A small air cylinder closes a clamp on a robot's gripper. Its rear end needs a fixed support that reaches out from the gripper's frame.

Datum: the cylinder's rear pin, which is level; x points along the cylinder, toward its rod.
- The pin is 10 mm in diameter and turns in a bought dry bush, 12 mm outside and 10 long.
- The cylinder's fork has a 10.6 mm slot, whose floor lies at x = 17 mm.
- The frame offers an upright aluminium rib, 12 mm thick, whose face is at x = −209 mm. There it is solid from 76 mm below the pin to 26 above. It can be welded.
- Cylinder force up to 480 N along x, at every pick.
- Knocks of 100 N from any side.
- Keep it light.
- 800 a year.

The force runs straight from pin to rib, so the part is a flat strut in line with the cylinder. Its thickness follows from the fork: 10 mm leaves 0.3 mm of play on each side and matches the bush. The nose is 24 mm high and ends 12 mm past the pin, 5 mm short of the slot's floor.

Pushed back with 480 N, a 209 mm strut this thin could buckle sideways. Taken as 24 mm high all along and free at the pin, it holds π² × 69,000 × 2,000 / (4 × 209²) = 7,800 N, so there is ample reserve.

Toward the rib it deepens to 57 mm, which gives a longer weld and a stiffer root. A sideways knock of 100 N makes 22 MPa there.

I cut it by laser from 6061-T6, like the frame it is welded to. The 12 mm hole is drilled and reamed through a jig, since the bush is pressed in.

The model, in FreeCAD:

```python
"""Long cylinder lug."""

import FreeCAD as App
import Part
from FreeCAD import Vector

LAYER = (1200, 1000, 270)
RIB_AT = 150
RIB_T = 12
HINGE_IN = 35
FLAP_ARM_T = 10
CYLINDER = (37, 200)
CLEVIS_PIN = 10
BUSH_WALL = 1


def plate(corners, thickness):
    """A plate through (x, y) or (x, y, radius) corners."""
    points = [Vector(corner[0], corner[1], 0) for corner in corners]
    part = Part.Face(Part.makePolygon(points + points[:1])).extrude(Vector(0, 0, thickness))
    for x, y, *radius in corners:
        if radius:
            middle = Vector(x, y, thickness / 2)
            edges = [e for e in part.Edges if e.CenterOfMass.distanceToPoint(middle) < 0.001]
            part = part.makeFillet(radius[0], edges)
    return part


def hinge_x(side):
    """From the gripper's middle to a clamp's hinge: along its length for an even side, across it for an odd one."""
    return LAYER[side % 2] / 2 - HINGE_IN


side = 0

root = RIB_AT + RIB_T / 2 + CYLINDER[1] - hinge_x(side)

lug = plate([(root, -45), (-20, -12, 30), (12, -12, 11), (12, 12, 11), (root, 12)], FLAP_ARM_T)
hole = Part.makeCylinder(CLEVIS_PIN / 2 + BUSH_WALL, FLAP_ARM_T + 2, Vector(0, 0, -1))

result = lug.cut(hole)
Part.show(result)
```
